- Datum: the cabinet's front left corner on the floor; x right, y back, z up.
- Job: the back edge of a compressor's sheet roof rests through this part on the rear panel.
- Rear panel: its top flange is level at z 961, from y 676 to 700. M6 screws come up through it at x 130, 500 and 870, y 686.
- Roof: the inner face of its rear skirt is at y 700, z 961 to 997; its underside is at z 998.5.
- A partition stands at x 210 to 211.5. It reaches z 961, and z 957 behind y 672.
- Foam on the rear panel reaches forward to y 678.5 and up to z 953.
- Load: roof, cooler and oil filter, estimated at 25 kg together. Half comes here: 25 × 9.81 / 2 = 120 N.
- Workshop air with wood dust. 1,500 a year.

Only 120 N has to pass from the roof's skirt to the rear panel, so 1.5 mm DC01 is enough, laser cut, bent and coated with the roof.

- **Ledge:** it lies flat on the panel's flange at z 961, and the weight goes straight down. Three 8.7 mm holes take M6 clinch nuts, as the closed roof leaves no access to loose ones.
- **Upstand:** 25 mm high against the inside of the skirt. This gives a flat overlap for spot welds.
- **Front lip:** it hangs 20 mm below the ledge and stiffens it between screws that are 370 mm apart. It stands 2.5 mm in front of the flange's edge, so the roof cannot slide back further than that before the screws are in. It also clears the foam by 5 mm.
- **Start of the lip:** at x 228. Further left it would run into the partition, which ends at x 211.5; there the rail goes on as a plain angle to x 65.

The model, in OpenSCAD:

```openscad
// Roof rail.

$fn = 96;

CLINCH_6_HOLE = 8.7;  // clinch nut: hole
DEPTH = 700;
SHEET = 1.5;
EAVES = 961;
FLANGE = 25;
ROOF_LIP = 20;
ROOF_LEDGE_X = 65;
REAR_LIP_X = [228, 935];
REAR_HEAD_X = [130, 500, 870];
REAR_SCREW_Y = 686;

eps = 0.01;

lip = DEPTH - FLANGE - SHEET;

// Each bend has an inside radius of SHEET and an outside radius of twice that.
lip_bend = [lip + SHEET, EAVES - SHEET];
flange_bend = [DEPTH - 2 * SHEET, EAVES + 2 * SHEET];

function arc(centre, r, from, to, steps = $fn / 4) =
    [for (i = [0 : steps])
        let (a = from + (to - from) * i / steps)
        centre + r * [cos(a), sin(a)]];

// The upright flange with its bend, from the underside round to the top of the ledge.
flange = concat(
    arc(flange_bend, 2 * SHEET, -90, 0),
    [[DEPTH, EAVES + FLANGE], [DEPTH - SHEET, EAVES + FLANGE]],
    arc(flange_bend, SHEET, 0, -90)
);

module ledge_section() {
    polygon(concat(
        [[lip + SHEET, EAVES]],
        flange,
        [[lip + SHEET, EAVES + SHEET]]
    ));
}

module lip_section() {
    polygon(concat(
        [[lip, EAVES - ROOF_LIP]],
        arc(lip_bend, SHEET, 180, 90),
        flange,
        arc(lip_bend, 2 * SHEET, 90, 180),
        [[lip - SHEET, EAVES - ROOF_LIP]]
    ));
}

// Extrudes a y, z section along x.
module pull(start, end) {
    translate([start, 0, 0])
        rotate([90, 0, 90])
            linear_extrude(height = end - start)
                children();
}

difference() {
    union() {
        pull(ROOF_LEDGE_X, REAR_LIP_X[0] + eps) ledge_section();
        pull(REAR_LIP_X[0], REAR_LIP_X[1]) lip_section();
    }
    for (x = REAR_HEAD_X)
        translate([x, REAR_SCREW_Y, EAVES - eps])
            cylinder(d = CLINCH_6_HOLE, h = SHEET + 2 * eps);
}
```
